Under the top cap of a vacuum lift tube, a partition must separate the suction side above from the tube below, against 280 mbar, and carry the valve between them. From the floor of the cap's 148.2 mm centring recess as datum, which has six M6 threads on a 136 mm circle, a hollow spindle, 50 mm outside and 40 mm inside, ends 6.5 mm above. On the axis, a rotary union 38 mm high with a 6 mm long G1/8 thread must stand in the suction room and reach into that spindle, with an air fitting of the same thread below it; the lift valve, 56 mm across with a 13 mm long G1 thread, hangs below beside them. Twenty a year are needed.

A cup gives the suction air room to spread from the spindle to a valve off the axis. It is turned from 6061, 148 mm across and 36 mm high, with a pocket of 116 mm, 22 mm deep.

The depth suits the rotary union: standing on the pocket's floor, it rises 16 mm above the rim and so 9.5 mm into the spindle. The floor is 14 mm thick. That takes the lift valve's 13 mm thread, and in the central hole 6 mm of thread from each side.

The G1 hole lies 40 mm off the axis. There it stays inside the pocket, and the valve's body clears the axis by 12 mm for the air fitting.

The rim carries a groove from 120 to 125.4 mm, 1.55 mm deep, for a 120 x 2 mm O-ring. The six screw holes lie outside this ring, so they need no seal against the suction side.

The part in build123d (millimetres):

```python
"""Valve cup."""

import math
from build123d import *

CLEAR = {3: 3.4, 4: 4.5, 5: 5.5, 6: 6.6, 8: 9, 10: 11, 12: 13}  # ISO 273
G18 = 9.73
G1 = 33.25
CUP_D = 148
CUP_H = 36
CUP_BORE = 116
CUP_DEPTH = 22
CUP_PCD = 136
CUP_GROOVE = (120, 125.4, 1.55)
LIFT_VALVE_R = 40


def polar(radius, angle, z=0):
    return Vector(radius * math.cos(math.radians(angle)), radius * math.sin(math.radians(angle)), z)


def half_section(points):
    """A face from (diameter, height) corners; a third number chamfers that corner."""
    corners, out = [Vector(p[0] / 2, p[1]) for p in points], []
    for k, (corner, point) in enumerate(zip(corners, points)):
        near = (corners[k - 1], corners[(k + 1) % len(corners)])
        out += [corner + (n - corner).normalized() * point[2] for n in near] if len(point) > 2 else [corner]
    face = Face(Wire.make_polygon(out))
    return face if face.normal_at().Z > 0 else -face


class Profile(BaseSketchObject):
    """The half section of a turned piece."""

    def __init__(self, *points):
        super().__init__(half_section(points))


class Cut(BasePartObject):
    """A round cut into the piece along -z."""

    def __init__(self, *points):
        outline = half_section([(0, 0), *points])
        super().__init__(Solid.revolve(Plane.XZ * outline, 360, Axis.Z), mode=Mode.SUBTRACT)


class Bored(Cut):
    def __init__(self, d, depth, lead_in=0):
        mouth = [(d + 2 * lead_in, 0), (d, -lead_in)] if lead_in else [(d, 0)]
        super().__init__(*mouth, (d, -depth), (0, -depth))


CUP_SCREWS = [polar(CUP_PCD / 2, a) for a in range(30, 360, 60)]

inner, outer, deep = CUP_GROOVE
with BuildPart() as cup:
    with BuildSketch(Plane.XZ):
        Profile((0, -CUP_H), (CUP_D, -CUP_H, 1), (CUP_D, 0, 0.5), (outer, 0), (outer, -deep), (inner, -deep), (inner, 0), (CUP_BORE, 0), (CUP_BORE, -CUP_DEPTH), (0, -CUP_DEPTH))
    revolve(axis=Axis.Z)
    for d, spots in ((G18, [(0, 0)]), (G1, [(LIFT_VALVE_R, 0)]), (CLEAR[6], CUP_SCREWS)):
        with Locations(*spots):
            Bored(d, CUP_H)

result = cup.part
```
